Inside each box-shaped drone arm lies a long level strip that carries the motor and a bed for its three leads. It sits between two upright plates 35 mm apart and 1.5 mm thick, which end 439 mm from the hub's axis. From that axis, they have slots for 5 mm tabs at 96, 116, 145 to 345 every 25, 365, 397 and 430 mm; the slots are 1.7 mm high, and nothing may stand out past the plates' outer faces. The motor's shaft is at 415 mm, with M3 holes 19 mm apart along the arm and 16 mm across, or on a 25 mm circle, and it lifts 10 N. Root fittings leave room from 83 mm outward. We need 1,800 a year for dry outdoor use.

Motor and leads ask for one continuous piece, solid at the motor and light elsewhere. It is routed from 1.5 mm phenolic laminate and runs from 86 to 446 mm.

The seat is solid between about 400 and 430 mm. It has a 9.5 mm opening for the shaft end and 3.2 mm holes for both bolt patterns. Tabs at 397 and 430 mm, on either side of the shaft, take the thrust into the plates. A rounded nose with two windows finishes the tip.

The rest is a ladder: 3 mm rails and spine, with 5 mm bars at the tabs from 145 mm outward. Leads lie on it and can be tied through the windows.

The strip is 35.1 mm wide in a 35 mm space, so the arm's screws pinch it. Tabs reach out 1.3 mm and end inside the plates' outer faces. Notches beside them let the edges bear flat, and a 0.5 mm chamfer helps fourteen pairs find their slots.

The model, in CadQuery:

```python
"""Arm web."""

import math
import cadquery as cq


def polar(radius, angle, centre=(0, 0)):
    return centre[0] + radius * math.cos(math.radians(angle)), centre[1] + radius * math.sin(math.radians(angle))


THIN = 1.5
WINDOW_R = 1.5
TAB = 5
PLAY = 0.2
PINCH = 0.1
THIN_REACH = THIN - PLAY  # tabs end short of the plates' outer faces
TAB_R, LEAD_IN = 0.4, 0.5  # a tab's tip is rounded and chamfered to find the slot
RELIEF_R = 0.8  # notches beside a tab let flat bear on flat
SCREW_HOLE = 3.2
CHANNEL = 35  # between the arm's two upright plates
WEB_WIDTH = CHANNEL + PINCH
MOTOR_R = 415
RAIL, SPINE, BAR = 3, 3, 5
WEB_ROOT, NOSE_START, NOSE_END = 86, 438, 446
WEB_BARS = [*range(145, 346, 25), 365]
LADDER_TABS, SEAT_TABS = [96, 116, *WEB_BARS], [397, 430]
ROOT_WINDOW, POINTED_WINDOW = (89, 98), (117, 132)
SEAT_START, SEAT_END, SEAT_SLANT = 400, 430, 6
MOTOR_BORE = 9.5
MOTOR_ACROSS, MOTOR_ALONG, MOTOR_CIRCLE = 16, 19, 25  # outrunner bolt patterns, M3 on 16 x 19 and on 25


def ladder_window(start, end, rail=RAIL, spine=SPINE, slant=0):
    """The corners of one opening between a web's spine and its rail."""
    inner, outer = spine / 2, WEB_WIDTH / 2 - rail
    return [(start, inner), (end, inner), (end - slant, outer), (start, outer)]


def tabs(outline, stations, length, width, reach, side):
    """Carry an outline along one edge of a strip, counterclockwise, with tabs and the notches beside them."""
    edge, tip = side * width / 2, side * (width / 2 + reach)
    for x in sorted(stations, reverse=side > 0):
        near, far = x + side * length / 2, x - side * length / 2
        step = side * RELIEF_R
        turn = side * TAB_R
        outline = (
            outline.lineTo(near + 2 * step, edge)
            .threePointArc((near + step, edge - step), (near, edge))
            .lineTo(near, tip - turn)
            .tangentArcPoint((near - turn, tip), relative=False)
            .lineTo(far + turn, tip)
            .tangentArcPoint((far, tip - turn), relative=False)
            .lineTo(far, edge)
            .threePointArc((far - step, edge - step), (far - 2 * step, edge))
        )
    return outline


half, inner, outer = WEB_WIDTH / 2, SPINE / 2, WEB_WIDTH / 2 - RAIL
stations = LADDER_TABS + SEAT_TABS

outline = cq.Workplane("XY").moveTo(WEB_ROOT, -half)
outline = tabs(outline, stations, TAB, WEB_WIDTH, THIN_REACH, -1)
outline = outline.lineTo(NOSE_START, -half).threePointArc((NOSE_END, 0), (NOSE_START, half))
outline = tabs(outline, stations, TAB, WEB_WIDTH, THIN_REACH, 1)
web = outline.lineTo(WEB_ROOT, half).close().extrude(THIN)

# one wedge chamfers the tips of all the tabs on an edge
tip = half + THIN_REACH
lead_in = (
    cq.Workplane("YZ", origin=(WEB_ROOT, 0, 0))
    .polyline([(tip, THIN - LEAD_IN), (tip, THIN), (tip - LEAD_IN, THIN)])
    .close()
    .extrude(NOSE_END - WEB_ROOT)
)
web = web.cut(lead_in).cut(lead_in.mirror("XZ"))

first_bar = WEB_BARS[0] - BAR / 2
ladder = cq.Workplane("XY")
for corners in [
    ladder_window(*ROOT_WINDOW),
    [(POINTED_WINDOW[0], inner), (first_bar, inner), (first_bar, outer), (POINTED_WINDOW[1], outer)],
    *[ladder_window(a + BAR / 2, b - BAR / 2) for a, b in zip(WEB_BARS, WEB_BARS[1:])],
    ladder_window(WEB_BARS[-1] + BAR / 2, SEAT_START, slant=SEAT_SLANT),
]:
    ladder = ladder.polyline(corners).close()
ladder = ladder.extrude(THIN).edges("|Z").fillet(WINDOW_R)
web = web.cut(ladder).cut(ladder.mirror("XZ"))

nose_rise = NOSE_END - NOSE_START
nose_radius = (half**2 + nose_rise**2) / (2 * nose_rise)
nose_window = (
    cq.Workplane("XY")
    .polyline([(SEAT_END, inner), (NOSE_END, inner), (NOSE_END, half), (SEAT_END + SEAT_SLANT, half)])
    .close()
    .extrude(THIN)
    .intersect(cq.Workplane("XY").center(NOSE_END - nose_radius, 0).circle(nose_radius - RAIL).extrude(THIN))
    .edges("|Z")
    .fillet(WINDOW_R)
)
web = web.cut(nose_window).cut(nose_window.mirror("XZ"))

screws = [
    (-MOTOR_ALONG / 2, 0),
    (MOTOR_ALONG / 2, 0),
    (0, -MOTOR_ACROSS / 2),
    (0, MOTOR_ACROSS / 2),
    *[polar(MOTOR_CIRCLE / 2, a) for a in (45, 90, 135, 225, 270, 315)],
]
web = (
    web.faces(">Z")
    .workplane(origin=(MOTOR_R, 0, THIN))
    .hole(MOTOR_BORE)
    .pushPoints(screws)
    .hole(SCREW_HOLE)
)

result = web
```
